This is the bottom front member of a switchboard frame. It joins two corner posts whose inward faces lie 27 and 973 mm from the section's left side, and it stands on the floor. Depths are from the frame's front.

- Floor anchors: M12, at 90 and 910 mm from the left, 30 mm deep, tightened from above with a socket.
- Its top is at 80 mm. A post stands there from 586 to 611 mm, 50 mm deep, and the floor sheet rests on it from 42 mm back, with a 34 mm hole round each anchor.
- Behind that post, a rail of the frame, also 80 mm high, is welded to the sill's back edges and bears the upper one.
- Two door stays slide along its top, 30 mm deep. Each is a 6 mm rod with a 10 mm head underneath. One runs from 514.6 mm (door shut) to 272.4 mm (open 90°), the other from 636.5 to 817.8 mm. The sill must stop them there.
- Load: four sills carry a board of up to 1,200 kg, 2.9 kN each.

400 a year, for dry plant rooms.

Anchors below, stays and floor above: the sill needs two horizontal faces and a closed front, which makes it a channel with its legs pointing back. It is laser-cut and folded from 2 mm DC01 steel and powder-coated with the frame. The web is 80 mm high and 946 mm long.

The lower leg has 14 mm holes for the M12 anchors. Above each, the upper leg has a 30 mm hole that lets the socket through. That hole reaches 45 mm back, so the legs are 50 mm deep; at 45 mm it would break out of the edge. The same 50 mm gives the middle post its full footing and the floor sheet 8 mm to lie on.

The stays' slots are 6.5 mm wide for the 6 mm rods, and their ends stop the doors at 90°. At the shut end each widens to 11 mm, where the 10 mm head drops in. The slots end 66 mm and 20 mm clear of the post between them.

CAD program (CadQuery, mm):

```python
"""Front sill.

In place, x runs from the section's left side, y up from the sill's mid-height, 40 mm above the floor,
and z forward from the frame's front, so that the legs point to -z. Names that end in _Y are depths behind that front.
"""

import cadquery as cq
from math import sqrt

WIDTH = 1000
SHEET = 2
POST_LEG = 25
RAIL_WEB, SILL_LEG = 80, 50
LEFT_WEB = SHEET + POST_LEG
RIGHT_WEB = WIDTH - LEFT_WEB
SILL_HOLE = 30
ANCHOR, ANCHOR_ACCESS, ANCHOR_XS = 14, 30, (90, WIDTH - 90)  # a socket reaches each anchor from above
FACE_Y = -22
DOOR_EDGE = 10
HINGE_IN = 7
HINGE_X, HINGE_Y = DOOR_EDGE + HINGE_IN, FACE_Y + HINGE_IN
# arm and length: from the hinge to the door's lug, and from there to the slot
UNIT_STAY, CABLE_STAY = (170, 330), (120, 230)
STAY_D = 6
STAY_HEAD = (10, 2)
STAY_PLAY = 0.5
STAY_SLOT_Y = 30
STAY_LUG_Y = -10


def channel(width, height, radius):
    """A bar as long as the sill, from the legs' free back edges forward, with its front edges rounded."""
    return (
        cq.Workplane("XY", origin=((LEFT_WEB + RIGHT_WEB) / 2, 0, -SILL_LEG))
        .box(RIGHT_WEB - LEFT_WEB, width, height, centered=(True, True, False))
        .edges("|X and >Z")
        .fillet(radius)
    )


def stay_travel(stay):
    """How far from the section's side a stay's sliding leg stands with the door shut, and open 90 degrees."""
    arm, length = stay
    lugs = ((HINGE_X + arm, STAY_LUG_Y), (HINGE_X + STAY_LUG_Y - HINGE_Y, HINGE_Y - arm))
    return [x + sqrt(length**2 - (STAY_SLOT_Y - y) ** 2) for x, y in lugs]


def stay_slot(stay):
    """The slot whose end stops a door; the stay's head drops in at the other end."""
    shut, wide = stay_travel(stay)
    if stay == CABLE_STAY:
        shut, wide = WIDTH - shut, WIDTH - wide
    width, entry = STAY_D + STAY_PLAY, STAY_HEAD[0] + 2 * STAY_PLAY
    travel = abs(wide - shut)
    # x runs from the entry to the far end of the slot
    plane = cq.Plane(
        origin=(shut, RAIL_WEB / 2, -STAY_SLOT_Y),
        xDir=(wide - shut, 0, 0),
        normal=(0, 1, 0),
    )
    funnel = [(0, -entry / 2), (2 * entry, -width / 2), (2 * entry, width / 2), (0, entry / 2)]
    return (
        cq.Workplane(plane)
        .pushPoints([(travel / 2, 0)])
        .slot2D(travel + width, width)
        .extrude(2 * SHEET, both=True)
        .union(cq.Workplane(plane).polyline(funnel).close().extrude(2 * SHEET, both=True))
        .union(cq.Workplane(plane).circle(entry / 2).extrude(2 * SHEET, both=True))
    )


stays = (UNIT_STAY, CABLE_STAY)

part = channel(RAIL_WEB, SILL_LEG, 2 * SHEET).cut(
    channel(RAIL_WEB - 2 * SHEET, SILL_LEG - SHEET, SHEET)
)

for hole, leg in ((ANCHOR, RAIL_WEB / 2), (ANCHOR_ACCESS, -RAIL_WEB / 2)):
    part = part.cut(
        cq.Workplane("XZ")
        .workplane(offset=leg)
        .pushPoints([(x, -SILL_HOLE) for x in ANCHOR_XS])
        .circle(hole / 2)
        .extrude(2 * SHEET, both=True)
    )

for stay in stays:
    part = part.cut(stay_slot(stay))

result = part
```
